On each side of a tracked robot, a plastic idler presses on the drive chain to take up wear. It needs a pin to run on, which can be moved along a slot and clamped.

Datum: outer face of the hull's side plate, z outward, mm.
- Plate: aluminium 6061-T6, 12 thick, slot 6.6 wide, roughly along the chain's force; an M6 screw comes through it from inside.
- Idler: 30 diameter, z 0.1 to 16.1. Its bore is 12.2, opening to 18.5 over the outer 2.2, and it must not come off.
- A track pulley's flange turns from z 18 outward.
- Chain force across the pin: up to 850 N, at z 10.
- Open to mud and water.
- Needed: four a year.

Only 18 mm is free beside the plate, so a nut or circlip outside the idler is out. The stud has its own head instead, 20 mm across and 2 mm thick, which sinks into the idler's counterbore. The stud stands 16.2 mm out from the plate and leaves 1.8 mm to the pulley.

The 16 mm journal runs in a 16.2 mm bore, which the idler has yet to be given. An M6 thread goes right through, and the screw from inside pulls the stud's end face against the plate, anywhere along the slot. With roughly 9 kN of clamping and a friction of 0.15, it holds about 1.35 kN against 850 N.

The chain's force bends the stud with 850 N × 10 mm = 8.5 N m. On a 16 mm tube with a 6 mm hole that is 22 MPa, low for C45 steel. It is turned from bar, its tongue is milled, and it is zinc plated against water.

It is the plate that sets the journal's size. A 12 mm journal would suit the idler's 12.2 mm bore, but its end face, 11 mm across inside the chamfer, bears on only 27 mm² beside the slot. There 9 kN presses with 333 MPa, over the 276 MPa at which the plate yields, and the chain's 8.5 N m about doubles that at one edge. So the face sinks in and the clamping fades. At 16 mm the face has 81 mm², and 111 MPa from the screw and 71 MPa from the chain make 182 MPa. The idler's designer is asked to bore it 16.2 mm, and 20.5 mm over the outer 2.2 mm; the stud doesn't go into the idler without that.

A plain round stud would turn with its screw, and behind the pulley nobody can hold it. So its end face has a tongue that slides in the slot, 6.5 mm wide, 12 mm long and 3 mm high. A 7 mm gap for the screw parts it into two lugs; a 6.6 mm hole would leave them with edges as thin as a blade. With only 1.8 mm to the pulley, the tongue stays in the slot when the screw is slackened. The plate's designer is asked to make the slot 6 mm longer at each end, to keep its travel.

CAD program (CadQuery, mm):

```python
"""Idler stud."""

import cadquery as cq

LEAD_IN = 0.5  # chamfer on shaft ends, spigots and bores
IDLER_L = 16
IDLER_HEAD = (20, 2)
JOURNAL_D = 16  # its end face spreads the screw's clamping beside the slot
TONGUE, TONGUE_GAP = (12, 6.5, 3), 7  # length, width, height; the screw passes the gap

length = IDLER_L + 0.2
shoulder = length - IDLER_HEAD[1]

journal = cq.Workplane("XY").circle(JOURNAL_D / 2).extrude(shoulder).faces("<Z").edges().chamfer(LEAD_IN)
head = (
    cq.Workplane("XY", origin=(0, 0, shoulder))
    .circle(IDLER_HEAD[0] / 2)
    .extrude(IDLER_HEAD[1])
    .edges("%CIRCLE")
    .chamfer(LEAD_IN)
)

lug = (TONGUE[0] - TONGUE_GAP) / 2
lugs = (  # in the plate's slot, they keep the stud from turning
    cq.Workplane("XY")
    .rarray(TONGUE_GAP + lug, 1, 2, 1)
    .rect(lug, TONGUE[1])
    .extrude(-TONGUE[2])
)

stud = journal.union(head).union(lugs)
stud = stud.faces(">Z").workplane(origin=(0, 0, length)).hole(6)  # M6, tapped through

result = stud
```
